The lowest serving tray of a robot has a moulded dish on top; you design the underside that closes it. Origin: centre of your part's lower face, millimetres.

The dish's outline is 500 × 412 with 60 mm corners. Its underside is at z 12.5, and its rim hangs to z 8.5, where it measures 495.6 × 407.6 inside. Dish bosses come down at (±150, ±125) for 3.5 mm screws from below. Two aluminium rails, 420 × 20 × 10, lie inside at y = ±150, directly under the dish. They have M5 threads at x = ±190 for your part, and at x = −17 and 29 for the carrier beneath. There the clamping passes through metal sleeves, 12 mm outside and 3.5 long, that stand 1 mm out below. The tray carries 10 kg. Spills and detergent; 3,000 a year.

The rails take the load to the carrier, so this part has to close the tray, space the dish and keep the rails in place. I mould it in PC-ABS with a 2.5 mm wall; the rails then lie on its floor and just touch the dish.

Ribs 1.2 mm thick rise to the dish every 60 mm, with one along the middle, so that a heavy pot between the rails does not dent the surface. They stop 1 mm short of the rails.

The flank slopes outward from 22 mm inside the dish's outline to about 3.5 mm, ending under the hanging rim. Drips fall clear of the seam, and the part leaves its mould freely.

Four 12 mm holes take the sleeves, so the carrier's screws clamp metal and the plastic cannot creep. The M5 holes at the rail ends are 380 mm apart and 6 mm wide, which leaves 1 mm for shrinkage scatter.

CAD program (FreeCAD, mm):

```python
"""Narrow pan."""

import math
import FreeCAD as App
import Part
from FreeCAD import Vector

SIDES = (-1, 1)  # left, right
CORNERS = ((-1, -1), (-1, 1), (1, -1), (1, 1))
WALL = 2.5
DRAFT = math.tan(math.radians(1))
NARROW_TRAY = (500, 412, 60)
TRAY_H = 15
DRIP_Z, PAN_H, PAN_INSET = 8.5, TRAY_H - WALL, 3.2  # the top's edge hangs down round the pan's rim
SLEEVE = (12, 5.8, 3.5)  # lets a screw clamp metal to metal through a shell
ROW = 23  # half the distance between the carrier's two screws in a rail
RAIL, RAIL_Y = (420, 20, 10), 150
RAIL_HOLES = tuple(-17 + 2 * ROW * k for k in range(4))  # each tray takes the next pair
RIB_T = 1.2
RIB_PITCH = 60
TOP_SCREWS, PAN_SCREWS = [(150 * i, 125 * j) for i, j in CORNERS], [(190 * i, RAIL_Y * j) for i, j in CORNERS]
SHRINK_CLEAR = {4: 5.2, 5: 6}  # holes far apart leave room for the moulding's shrinkage


def rectangle(width, height, z, at=(0, 0)):
    """A rectangular wire at height z."""
    points = [Vector(at[0] + i * width / 2, at[1] + j * height / 2, z) for i, j in ((1, -1), (1, 1), (-1, 1), (-1, -1))]
    return Part.makePolygon(points + points[:1])


def tray_outline(size, inset, z):
    """The tray's rounded outline, moved inwards by inset, at height z."""
    radius = size[2] - inset
    x, y = size[0] / 2 - size[2], size[1] / 2 - size[2]
    turns = []
    for i, j, start in ((1, -1, -90), (1, 1, 0), (-1, 1, 90), (-1, -1, 180)):
        angles = [math.radians(start + a) for a in (0, 45, 90)]
        turns.append([Vector(i * x + radius * math.cos(a), j * y + radius * math.sin(a), z) for a in angles])
    edges = []
    for turn, following in zip(turns, turns[1:] + turns[:1]):
        edges.append(Part.Arc(*turn).toShape())
        edges.append(Part.LineSegment(turn[-1], following[0]).toShape())
    return Part.Wire(edges)


def bores(points, d, start=-5, end=300):
    """Upright holes at (x, y)."""
    return [Part.makeCylinder(d / 2, end - start, Vector(x, y, start)) for x, y in points]


def flared(width, height, at, start, end, slope=DRAFT):
    """A rectangular block that widens from start to end."""
    grow = slope * abs(end - start)
    return Part.makeLoft([rectangle(width, height, start, at), rectangle(width + 2 * grow, height + 2 * grow, end, at)], True, True)


def pan_body(size, depth=0):
    return Part.makeLoft([
        tray_outline(size, 22, depth),
        tray_outline(size, PAN_INSET + 0.3 + depth, DRIP_Z + 0.7 * depth),
        tray_outline(size, PAN_INSET + depth, PAN_H + depth),
    ], True, True)


size = NARROW_TRAY
holes = RAIL_HOLES[:2]

pan = pan_body(size).cut(pan_body(size, WALL))
reach = RAIL_Y - RAIL[1] / 2 - 1
ribs = [(RIB_T, length, (RIB_PITCH * k, y)) for k in range(-3, 4) for length, y in ((2 * reach, 0), (20, -RAIL_Y - 21), (20, RAIL_Y + 21))]
ribs.append((RAIL[0] + 20, RIB_T, (0, 0)))
pan = pan.multiFuse([flared(*rib, PAN_H, WALL - 0.5) for rib in ribs]).removeSplitter()
pan = pan.cut(bores([(x, s * RAIL_Y) for x in holes for s in SIDES], SLEEVE[0]) + bores(TOP_SCREWS, 4) + bores(PAN_SCREWS, SHRINK_CLEAR[5]))

result = pan
Part.show(result)
```
